- Holds a small electronic compass inside the bow of an underwater vehicle's hull, clear of the thruster motors.
- Datum: hull axis, x outward to the compass.
- Fixed to the flat end of a metal ring that spans radius 90 to 100, by two M3 screws at x 93, 20 mm either side of the x line.
- The hull's wall begins at radius 100.5; the plate may not touch it.
- Compass board: 30 × 24 mm, under 10 g, on two M3 spacers 12 mm high at x 84, 11 mm either side.
- Nothing magnetic near the board. Dry air, some vibration.
- One per vehicle, 30 a year.

The spacers stand at x 84, inside the ring's inner edge at 90, so something has to reach inward from the screws. A flat plate does that; the load is next to nothing.

5052 sheet is not magnetic, and at 3 mm it is thick enough to press self-clinching spacers into 4.2 mm holes. No nuts are then needed behind the plate. The outline is laser-cut, and the spacers' holes are reamed to size for the press.

The plate is 50 mm wide and starts at x 78, which leaves about 4 mm of metal beside each spacer's hole. Its outer edge is an arc of 99.5 mm radius, 1 mm short of the hull's wall. The screw holes are 3.4 mm, with nearly 3 mm of metal outside them. The inner corners are rounded at 4 mm.

The model, in CadQuery:

```python
"""Compass plate."""

import cadquery as cq

SIDES = (1, -1)  # either side of the x line
CLEAR = {2.5: 2.9, 3: 3.4, 4: 4.5, 5: 5.5, 6: 6.6}  # clearance holes of M2.5 to M6 screws
HULL_R = 108
HULL_BORE = 100
SHEET_T = 3
MODULE_SCREW_X = 11
COMPASS_X, COMPASS_PLATE, COMPASS_SCREWS = 84, (78, 25), [(93, s * 20) for s in SIDES]  # on the front ring, 220 from the nearest thruster

COMPASS_POSTS = [(COMPASS_X, s * MODULE_SCREW_X) for s in SIDES]
POST_D = 4.2  # hole of a self-clinching M3 standoff

inner, half = COMPASS_PLATE
plate = (
    cq.Workplane("XY")
    .moveTo((inner + HULL_R) / 2, 0)
    .rect(HULL_R - inner, 2 * half)
    .extrude(SHEET_T)
    .edges("|Z and <X")
    .fillet(4)
    .intersect(cq.Workplane("XY").circle(HULL_BORE - 0.5).extrude(SHEET_T))
)
for d, places in ((POST_D, COMPASS_POSTS), (CLEAR[3], COMPASS_SCREWS)):
    plate = plate.cut(cq.Workplane("XY").pushPoints(places).circle(d / 2).extrude(SHEET_T))

result = plate
```
